Oily steel panels of up to 10 kg are held at 5 g between two replaceable gripping faces, 3,000 of which are needed a year. Measured from its seat in the jaw, which is 16 mm wide, with 0.8 mm bevels along its sides, and 19.1 mm long between two lips 3.4 mm high, the part must touch the sheet at 12.6 mm, and beside the seat there is room 5.5 mm deep behind it. An M6 x 12 screw comes through a 6 mm floor at the centre of the seat, and the face takes up to 1,000 N of clamping, of which only 500 N is usual at 6 bar, and 1,140 N along the jaw.

Smooth faces would slip on oil, so the face gets pointed teeth: crossing vee cuts at 3.17 mm pitch leave 5 by 6 points with 0.1 mm lands. At the usual 500 N each point carries 17 N on 0.01 mm², about 1,700 MPa, enough to bite into panel steel, which gives way at about three times its yield point of some 200 MPa. Lands of 0.2 mm would bite at 1,000 N, with about 800 MPa, but at 500 N they would press with only 420 MPa and not bite. Even so, a 10 kg panel at 5 g pulls with 490 N, and at 500 N a face that takes a friction coefficient of 0.49. I count on no more than 0.3 on oil, or 300 N a clamp, so such a panel needs two clamps. One clamp would need about 820 N a face, which no change to this part can give; whether to fit two or to keep to 6 kg a clamp is the lead engineer's choice. The teeth will mark the panel.

I mill it from 16MnCr5 and case harden the teeth, so the points last while the core stays tough. The seat is ground to bring the height to 12.6 mm, and zinc keeps off rust. The part is baked straight after plating, so that hydrogen doesn't crack the hard teeth.

The part is 19 mm long, so the lips take the 1,140 N and not the screw. Two flanges, 5 mm deep, straddle the seat with 0.1 mm of play and stop it turning; one screw is then enough, and a change is quick. The thread is 7.5 mm deep for 6 mm of engagement, and its drilled hole ends 1.1 mm below the tooth roots.

The model, in CadQuery:

```python
"""Tip. Its seat lies on z = 0 and its teeth point up."""

import math
import cadquery as cq

M6 = 6
M6_CORE = 5
CARBIDE_POINT = 140  # drill point
LEAD = 0.4  # lead-in chamfers
ROOT_R = 0.5  # milled inside corners of hardened pieces
TIP_L, TIP_W, TIP_H, TIP_FLANGE, TIP_CHANNEL = 19, 22, 12.6, 5, 16.1
TEETH_ALONG, TEETH_ACROSS, TOOTH_LAND = 6, 5, 0.1  # lands small enough to bite at 500 N
TOOTH_PITCH = TIP_L / TEETH_ALONG
TOOTH_H = (TOOTH_PITCH - TOOTH_LAND) / 2
TIP_BEVEL_ANGLE = 41
SERRATIONS, SERRATION_PITCH, SERRATION_DEPTH, SERRATION_L = 7, 2.4, 0.4, 5
TIP_THREAD_L, TIP_DRILL_L = 7.5, 9.1


def tan(degrees):
    return math.tan(math.radians(degrees))


def point_length(d):
    return d / 2 / tan(CARBIDE_POINT / 2)


def stepped_hole(d, thread_l, core, drill_l):
    """A blind thread or reamed seat with its core hole and drill point, from z = 0 upward."""
    points = [(0, 0), (d / 2, 0), (d / 2, thread_l), (core / 2, thread_l), (core / 2, drill_l), (0, drill_l + point_length(core))]
    return cq.Workplane("XZ").polyline(points).close().revolve(360, (0, 0, 0), (0, 1, 0))


field, root = TEETH_ACROSS * TOOTH_PITCH / 2, TIP_H - TOOTH_H
bevel_z = root - (TIP_W / 2 - field) / tan(TIP_BEVEL_ANGLE)
half = [(TIP_CHANNEL / 2, 0), (TIP_CHANNEL / 2, LEAD - TIP_FLANGE), (TIP_CHANNEL / 2 + LEAD, -TIP_FLANGE), (TIP_W / 2, -TIP_FLANGE), (TIP_W / 2, bevel_z), (field, root), (field - TOOTH_H, TIP_H)]
thread = stepped_hole(M6, TIP_THREAD_L, M6_CORE, TIP_DRILL_L)
tip = (
    cq.Workplane("YZ")
    .polyline(half + [(-y, z) for y, z in reversed(half)])
    .close()
    .extrude(TIP_L / 2, both=True)
    .faces(cq.selectors.NearestToPointSelector((0, 0, 0)))
    .edges("|X")
    .fillet(ROOT_R)
)
for plane, grooves in (("YZ", TEETH_ACROSS - 1), ("XZ", TEETH_ALONG + 1)):  # crossing vees leave the diamond points
    vees = (
        cq.Workplane(plane, origin=(0, 0, root))
        .sketch()
        .rarray(TOOTH_PITCH, 1, grooves, 1)
        .polygon([(0, 0), (TOOTH_H, TOOTH_H), (-TOOTH_H, TOOTH_H), (0, 0)])
        .finalize()
        .extrude(TIP_W, both=True)
    )
    tip = tip.cut(vees)
serrations = (  # serrated ends, under the jaw's lips
    cq.Workplane("XY")
    .rarray(TIP_L, SERRATION_PITCH, 2, SERRATIONS)
    .polygon(4, 2 * SERRATION_DEPTH)
    .extrude(SERRATION_L)
)
tip = tip.cut(serrations).cut(thread)

result = tip
```
